Please design the hinge for a drone's aileron. The hinge line is 828 mm long and lies on the wing's upper surface. Wing and aileron stand 1.2 mm apart there, with bare, flush faces on both sides that can be bonded to.

The aileron swings 25° up and 20° down, many times a minute in gusts. The gap must be covered on the upper surface, but for the last 10 mm at each end.

A control rod pulls on the aileron 176 mm from the inboard end, with up to 83 N if the servo stalls.

It lives outdoors and gets painted with the wing. Two per aircraft, 200 a year.

A continuous cloth strip does both jobs: it bends, and it covers the gap. Pin hinges would leave the gap open between them.

The strip is laser cut, 18 mm wide and 816 mm long, which leaves 6 mm free at each end of the hinge line. With a 1.2 mm gap, 8.4 mm laps each side. If only 50 mm of that lap near the rod took the full 83 N, the bond would see 83 / (50 × 8.4) = 0.2 MPa.

Cloth 0.3 mm thick keeps the bend easy. At 25° all the flexing happens in the gap, on a radius of about 1.2 / 0.436 = 2.8 mm. The bonding faces are masked from paint, so the glue holds on the material itself.

The model, in CadQuery:

```python
"""Aileron hinge."""

import math
import cadquery as cq

WALL = 1.2
SEAM = 0.085  # half the bond line between two skins
CHORD, THICK, CAMBER, STRAIGHT_AFT = 415, 0.15, 0.04, 0.76
JOINT_X = 624
BEND_X = 1690
BEND_LEAD, BEND_CHORD = 73, 302  # leading edge's set-back and the chord where the tip begins
AILERON_FROM, AILERON_TO, AILERON_HINGE = 860, 1688, 0.845
STRIP_W, STRIP_T = 18, 0.3


def foil(s, thick, camber, side):
    """Height of the upper (1) or lower (-1) face at a share s of the chord: a four-digit section that runs straight to its trailing edge."""
    def naca(s):
        mean = camber * (s * (0.8 - s) / 0.16 if s < 0.4 else (0.2 + 0.8 * s - s * s) / 0.36)
        return mean + side * 5 * thick * (0.2969 * math.sqrt(s) - 0.126 * s - 0.3516 * s ** 2 + 0.2843 * s ** 3 - 0.1036 * s ** 4)
    slope = (naca(STRAIGHT_AFT + 0.001) - naca(STRAIGHT_AFT)) / 0.001
    return naca(min(s, STRAIGHT_AFT)) + slope * max(s - STRAIGHT_AFT, 0) - s * (naca(STRAIGHT_AFT) + slope * (1 - STRAIGHT_AFT))


def wing_station(x):
    """Leading edge, chord, thickness and camber of the room between the wing's skins."""
    t = max(x - JOINT_X, 0) / (BEND_X - JOINT_X)
    return BEND_LEAD * t + WALL, CHORD + (BEND_CHORD - CHORD) * t - 2 * WALL, THICK, CAMBER


def height(station, y, side):
    """Inner face of a skin at y."""
    lead, chord, thick, camber = station
    return chord * foil(min(max((y - lead) / chord, 0), 1), thick, camber, side) + side * SEAM


def on_skin(station, x, y, side, out=WALL):
    """A point on the skin's outside, over y of its inside."""
    normal = cq.Vector(0, height(station, y - 1, side) - height(station, y + 1, side), 2).normalized() * side
    return cq.Vector(x, y, height(station, y, side)) + normal * out


def hinge_point(station, x, share, side=1):
    return on_skin(station, x, station[0] + share * station[1], side)


def hinge_strip(length, start=6):
    """Cloth, bonded across the gap on faces that are masked from the paint."""
    return cq.Workplane("XY").box(length - start - 6, STRIP_W, STRIP_T, centered=(True, True, False))


hinge = [hinge_point(wing_station(x), x, AILERON_HINGE) for x in (AILERON_FROM, AILERON_TO)]

result = hinge_strip((hinge[1] - hinge[0]).Length)
```
